We need the braces that join the central box of a camera crane's dolly frame to its two cross beams, one towards each wheel.

Take the column's axis as datum, x across and y along the dolly. The box's end face lies at y = 110 and is flat out to x = 98. The cross beam's near face lies at y = 515, and the beam ends at x = 355. The beam is a tube, and its long edges are rounded to 8. Both are 120 high, with tops and undersides flush, and plates will cover the box's end of the brace above and below.

The wheel stands on the floor at x = 640, y = 550. On an uneven floor it may carry half of a 1,300 kg crane, 6.4 kN. The frame is coated and works indoors. We build 60 braces a year.

The brace should leave the box near its corner and meet the beam near its end, to shorten the beam's overhang. From x = 60 to x = 313 over the 405 gap is an angle of 32°. Both ends are sawn to that mitre, so they lie flat on the faces for welding. Only at the beam do the brace's top and bottom walls stand over rounded edges: the gap there opens from 0.6 at the wall's inside to 8 at its outside, and the weld must fill it flush. A 60 wide tube covers x = 25 to 95 on the box and 278 to 348 on the beam, inside both limits.

I choose rectangular S235 tube, 60 × 120 × 5, as its height matches both neighbours. The wheel stands 680 mm from the box end, measured along the brace. If one brace carried it alone, 6.4 kN × 0.68 m = 4.4 kN m would give about 90 MPa in bending, and the wheel's 0.26 m offset from the brace's line 26 MPa of shear, well below the 235 MPa yield.

Welding closes both ends, so a 6.6 hole in one side lets the hot air out.

The model, in CadQuery:

```python
"""Diagonal. The origin is the brace's middle, 187 across and 312.5 along the dolly from the column's axis; x runs along the brace from box to beam, and z is its height."""

import math
import cadquery as cq


def sin(degrees):
    return math.sin(math.radians(degrees))


def cos(degrees):
    return math.cos(math.radians(degrees))


AXLE_Y = 550
FRAME_H = 120
FRAME_WALL = 5
FRAME_R = 8
HUB_BOX = 220
BEAM_W = 70
DIAGONAL_W = 60
DIAGONAL_ANGLE = 32
DIAGONAL_SPAN = AXLE_Y - BEAM_W / 2 - HUB_BOX / 2


def box_section(length, w, h, wall, radius):
    outer = cq.Workplane("XY").box(length, w, h).edges("|X").fillet(radius)
    inner = cq.Workplane("XY").box(length, w - 2 * wall, h - 2 * wall).edges("|X").fillet(radius - wall)
    return outer.cut(inner)


half = DIAGONAL_SPAN / cos(DIAGONAL_ANGLE) / 2
lean = DIAGONAL_W * sin(DIAGONAL_ANGLE) / cos(DIAGONAL_ANGLE)

# the mitred outline, seen from above and wider than the tube
mitres = (
    cq.Workplane("XY")
    .polyline([
        (-half + lean, -DIAGONAL_W),
        (half + lean, -DIAGONAL_W),
        (half - lean, DIAGONAL_W),
        (-half - lean, DIAGONAL_W),
    ])
    .close()
    .extrude(FRAME_H, both=True)
)
vent = (
    cq.Workplane("XZ", origin=(0, -DIAGONAL_W / 2, 0))
    .circle(6.6 / 2)
    .extrude(-FRAME_WALL)
)

tube = (
    box_section(2 * (half + DIAGONAL_W), DIAGONAL_W, FRAME_H, FRAME_WALL, FRAME_R)
    .intersect(mitres)
    .cut(vent)
)

result = tube
```
